A wheeled machine is steadied by legs that swing out from under its base plate. This one serves at the front, left and right, with the swing mirrored. 120 a year.

Measured from the pivot's axis and the base's underside:
- It turns on a pin of 49.7 mm, with an 84 mm flange beneath. The pin is faced to suit the leg.
- Swing 147 degrees. A 12 mm dowel, 49 mm from the axis and projecting 20 mm down, must stop it at both ends.
- A 12 mm latch pin, 46 mm from the axis, drops in by 12 mm at both ends. Relative to the leg it then stands 73.5 degrees to one side or the other.
- An M20 levelling foot stands 1,040 mm out and pushes up with 4 kN. The base backs the leg up to 104 mm out.
- Depth up to 65 mm.
- Stowed, a castor sweeps to 45 mm from the leg's centre line, 850 mm out.

The foot's 4 kN bend the leg hardest where the base stops backing it: 4 x (1,040 - 104) = 3.74 kNm. Plate of S355, 50 mm thick and 93 mm wide there, sees 3.74e6 / (93 x 50² / 6) = 97 MPa, under a third of its yield.

The moment falls towards the foot, so the leg tapers from 96 to 48 mm, which also clears the castor. The outline is flame cut, a cheap way through 50 mm plate. Bore, latch holes and thread are then drilled in a jig, and the bore is reamed to 50 mm.

The hub has a radius of 60 mm, cut back to 40 mm behind. The dowel runs in this cut with 3 mm to spare and meets a shoulder at each end of the swing. Two 13 mm holes at 73.5 degrees take the latch. They leave its pin only 0.5 mm each way, and flame cutting holds no better than 1 to 2 mm in such plate. So both shoulders are cut 3 mm full, and milled to size from the reamed bore and the latch holes. Everything is symmetrical about the centre line, so one piece serves left and right. The hub stays free of paint.

The model, in CadQuery:

```python
"""Front leg. The pivot's axis is at x = y = 0, and the foot lies toward +x. z = 0 is the leg's underside; its top, at z = 50, lies against the base's underside."""

import math
import cadquery as cq

FRONT_LEG = dict(x=295, y=35, stowed=90, length=1040, swing=147)  # the legs lie under the base for shipping
LEG_T = 50
LEG_HUB_R = 60
LEG_NECK_R = 40
LEG_ROOT_W = 96
LEG_TIP_R = 24
STOP_DOWEL = 12
KING_PIN_D = 50
LATCH_R = 46
LATCH_HOLE = 13


def polar(radius, angle):
    return radius * math.cos(math.radians(angle)), radius * math.sin(math.radians(angle))


def shoulder_angle(leg):
    return 180 - leg["swing"] / 2


leg = FRONT_LEG

(nx, ny), (hx, hy) = (polar(r, shoulder_angle(leg) - math.degrees(math.asin(STOP_DOWEL / 2 / r))) for r in (LEG_NECK_R, LEG_HUB_R))
rx, ry = polar(LEG_HUB_R, math.degrees(math.asin(LEG_ROOT_W / 2 / LEG_HUB_R)))
length = leg["length"]

part = (
    cq.Workplane("XY")
    .moveTo(nx, -ny)
    .lineTo(hx, -hy)
    .threePointArc((0, -LEG_HUB_R), (rx, -ry))
    .lineTo(length, -LEG_TIP_R)
    .threePointArc((length + LEG_TIP_R, 0), (length, LEG_TIP_R))
    .lineTo(rx, ry)
    .threePointArc((0, LEG_HUB_R), (hx, hy))
    .lineTo(nx, ny)
    .threePointArc((-LEG_NECK_R, 0), (nx, -ny))
    .close()
    .extrude(LEG_T)
)

result = (
    part.faces(">Z")
    .workplane(origin=(0, 0, LEG_T))
    .cskHole(KING_PIN_D, KING_PIN_D + 2 * 0.5, 90)
    .pushPoints([polar(LATCH_R, s * leg["swing"] / 2) for s in (-1, 1)])
    .hole(LATCH_HOLE)
    .pushPoints([(length, 0)])
    .hole(20)
)
```
